Design the floating part between the drawer of a microplate sealer and the tray that carries the plate. Springs hold it up. Under the press it sinks 1 mm, until four pins fixed in it stand on beams below.

Centre everything on the tray, with z=0 on the drawer's floor.

- Tray: flat underside at z=8, sockets at x=±38, y=±42.
- Pins, at the same four points: 5 mm below this part, a 4.03 mm seat within it, a 3.9 mm spigot above. They slide through holes in the drawer's floor, so they must stay square.
- Springs: around the pins, 8 mm outside, 5 mm long as fitted.
- Room: rails at x=±66.5, a guard's foot from y=56.

The press brings 80 N to each pin, or 250 N if it stalls. Spills and 70 % ethanol reach the part. Yearly need: 1,000.

Between floor and tray there are 8 mm, and the springs take 5, so the cradle is 3 mm thick. It is laser-cut from 6061-T6 sheet, which does not rust.

Only the four pin points carry load, so the part is a ring, 88 x 96 mm outside and 64 x 72 mm inside. Leaving out the middle saves about 37 g. The band is 12 mm wide, which gives each 8 mm spring a full seat with 2 mm to spare on both sides.

The pins are pressed into 4 mm holes with 0.03 mm of interference, over the full 3 mm. These holes are finished by a cutting tool after the laser, because a laser-cut edge is too rough and tapered for a press fit that keeps the pins square.

Each pin's 5 mm shoulder bears against the underside. In a stall that ledge sees 250 / 7.1 = 35 MPa, which the aluminium takes without a washer.

The part in build123d (millimetres):

```python
"""Cradle. Here z=0 is its underside, 5 mm above the drawer's floor."""

from build123d import *

def grid(xs, ys):
    return [(x, y) for x in xs for y in ys]


def four(x, y, about=(0, 0)):
    return grid((about[0] - x, about[0] + x), (about[1] - y, about[1] + y))


BAR = 12
PINS = four(38, 42)
PIN_SEAT = 4
CRADLE_T = 3
UP = (Align.CENTER, Align.CENTER, Align.MIN)
CENTRE, CUT = [(0, 0)], Mode.SUBTRACT


def rod(d, z0, z1, at=CENTRE, on=Plane.XY, mode=Mode.ADD):
    with Locations(on.offset(z0)), Locations(*at):
        Cylinder(d / 2, z1 - z0, align=UP, mode=mode)


def bore(d, z0, z1, at=CENTRE, on=Plane.XY):
    rod(d, z0, z1, at, on, CUT)


def block(w, l, z0, z1, at=CENTRE, on=Plane.XY, r=0, mode=Mode.ADD):
    with BuildSketch(on.offset(z0)) as outline, Locations(*at):
        RectangleRounded(w, l, r) if r else Rectangle(w, l)
    extrude(outline.sketch, z1 - z0, dir=on.z_dir, mode=mode)


x, y = PINS[-1]
with BuildPart() as p:
    block(2 * x + BAR, 2 * y + BAR, 0, CRADLE_T, r=4)
    block(2 * x - BAR, 2 * y - BAR, 0, CRADLE_T, r=6, mode=CUT)
    bore(PIN_SEAT, 0, CRADLE_T, PINS)

result = p.part
```
